A laser welding gun must return to the same place on its robot bracket each time it is refitted. This part is the seat between gun and bracket.

- The gun's round grip is 30 mm in diameter. Its axis lies 58 mm above the bracket's flat face.
- Bracket: two M5 threads 14 mm apart under the grip's axis, and two 4 mm dowel holes 9 mm to each side, level with the threads' midpoint. That midpoint is the datum along the axis.
- The gun's body has a flat back, which must stop 27.7 mm forward of the datum. Its 4 mm dowel hole lies 20 mm to one side of the grip's axis and 10 mm toward the bracket.
- A separate upper clamp has two M5 screws 42 mm apart, at the datum.
- A caught nozzle can twist the gun about its grip with 30 N m.
- Spatter and dust; 300 a year.

Each of the gun's directions gets its own stop. A half-round seat of 15 mm radius sets the axis, the end face sets the position along it, and a 4 mm dowel in that face sets the roll. The dowel stands 22.4 mm from the axis. Even without clamp friction, 30 N m puts 1340 N on it, or 107 MPa in shear.

The part is milled from 6061-T6 and anodised. A 28 mm wide stem rises from the bracket and spreads to 54 mm for the clamp's threads, with 6 mm radii in the corners. The length is 41.7 mm, so that the end face reaches the gun's body.

The two bracket screws go down through the seat in 10 mm counterbores, and their heads bear on 10 mm of metal. M5 x 20 screws then do, and the heads lie well under the grip. The upper face stops 0.5 mm short of the grip's centre, so the clamp closes on the grip first.

CAD program (CadQuery, mm):

```python
"""Gun saddle. The gun's body stops on its end, and a dowel there sets the gun's roll.

y points from the bracket to the grip: the bracket's face lies at y = 2, the grip's axis at x = 0, y = 60.
z runs along the grip toward the gun's body, with the datum at z = 208."""

import math
import cadquery as cq

PITCH = {3: 0.5, 4: 0.7, 5: 0.8, 6: 1, 8: 1.25}
CLEAR = {3: 3.4, 4: 4.5, 5: 5.5, 6: 6.6, 8: 9}
BRACKET_PIN = 4
CLAMP_THREAD = 11
POST_BACK = 2
SADDLE_AT = 208
SADDLE = 28
SADDLE_WIDTH = 54
SADDLE_SCREWS = 14
CLAMP_SCREWS = 42
CLAMP_SLIT = 1
SADDLE_STEM = 28
SADDLE_WING = 18
SADDLE_CORNER = 6
SADDLE_PINS = 18
PIN_DEPTH = 5.5
GUN_OFFSET = 60
MIRROR_AT = 308
BARREL_ANGLE = -120
MOTOR_ANGLE = (180 + BARREL_ANGLE) / 2
MOTOR_LEG = 76
MOTOR_WIDTH = 26
GRIP_START = round(MOTOR_LEG * math.cos(math.radians(MOTOR_ANGLE)) + MOTOR_WIDTH / 2 * math.sin(math.radians(MOTOR_ANGLE)), 1)
GRIP = 30
GUN_PIN = (20, 10)
SADDLE_END = MIRROR_AT - GRIP_START  # the body's back stops on the saddle


def tap_drill(d, pitch=None):
    return round(d - (pitch or PITCH[d]), 2)


def drill_depth(d, depth, pitch=None):
    """How deep a blind hole is drilled under a thread of that depth."""
    return depth + 3 * (pitch or PITCH[d])


def bore(d, depth, drill, drilled):
    """A stepped hole, down from the origin, that ends in a drill's point."""
    tip = drilled + drill / 2 / math.tan(math.radians(59))
    return (
        cq.Workplane("XZ")
        .polyline([(0, 0), (d / 2, 0), (d / 2, -depth), (drill / 2, -depth), (drill / 2, -drilled), (0, -tip)])
        .close()
        .revolve(360, (0, 0), (0, 1))
        .val()
    )


def tapped_hole(d, depth, pitch=None):
    return bore(d, depth, tap_drill(d, pitch), drill_depth(d, depth, pitch))


def reamed_hole(d, depth):
    return bore(d, depth, d - 0.2, depth + 1)


# Places on the saddle's faces, from the datum: (z, x) on the back, (x, z) on the front
SADDLE_POINTS = [(side * SADDLE_SCREWS / 2, 0) for side in (-1, 1)]
SADDLE_PIN_POINTS = [(side * SADDLE_PINS / 2, 0) for side in (-1, 1)]
GUN_PIN_POINT = GUN_PIN[0], GUN_OFFSET - GUN_PIN[1]
CLAMP_POINTS = [(0, side * CLAMP_SCREWS / 2) for side in (-1, 1)]
SADDLE_SEAT = POST_BACK + 10

start = SADDLE_AT - SADDLE / 2
length = SADDLE_END - start
wing = GUN_OFFSET - SADDLE_WING
top = GUN_OFFSET - CLAMP_SLIT / 2

# The lower half of the clamp on its stem
saddle = (
    cq.Workplane("XY", origin=(0, 0, start))
    .polyline([
        (-SADDLE_STEM / 2, POST_BACK),
        (SADDLE_STEM / 2, POST_BACK),
        (SADDLE_STEM / 2, wing),
        (SADDLE_WIDTH / 2, wing),
        (SADDLE_WIDTH / 2, top),
        (-SADDLE_WIDTH / 2, top),
        (-SADDLE_WIDTH / 2, wing),
        (-SADDLE_STEM / 2, wing),
    ])
    .close()
    .extrude(length)
    .edges("|Z")
    .filter(lambda e: abs(e.Center().y - wing) < 0.01 and abs(e.Center().x) < SADDLE_STEM / 2 + 0.01)
    .fillet(SADDLE_CORNER)
    .cut(cq.Workplane("XY", origin=(0, GUN_OFFSET, start)).circle(GRIP / 2).extrude(length))
)

clamp_hole = tapped_hole(5, CLAMP_THREAD)
pin_hole = reamed_hole(BRACKET_PIN, PIN_DEPTH)

result = (
    saddle
    .copyWorkplane(cq.Workplane("ZX", origin=(0, GUN_OFFSET, SADDLE_AT)))
    .pushPoints(SADDLE_POINTS)
    .cboreHole(CLEAR[5], 10, GUN_OFFSET - SADDLE_SEAT)
    .copyWorkplane(cq.Workplane("ZX", origin=(0, top, SADDLE_AT)))
    .pushPoints(CLAMP_POINTS)
    .cutEach(lambda loc: clamp_hole.moved(loc), True)
    .copyWorkplane(cq.Workplane("XZ", origin=(0, POST_BACK, SADDLE_AT)))
    .pushPoints(SADDLE_PIN_POINTS)
    .cutEach(lambda loc: pin_hole.moved(loc), True)
    .copyWorkplane(cq.Workplane("XY", origin=(0, 0, SADDLE_END)))
    .pushPoints([GUN_PIN_POINT])
    .cutEach(lambda loc: pin_hole.moved(loc), True)
)
```
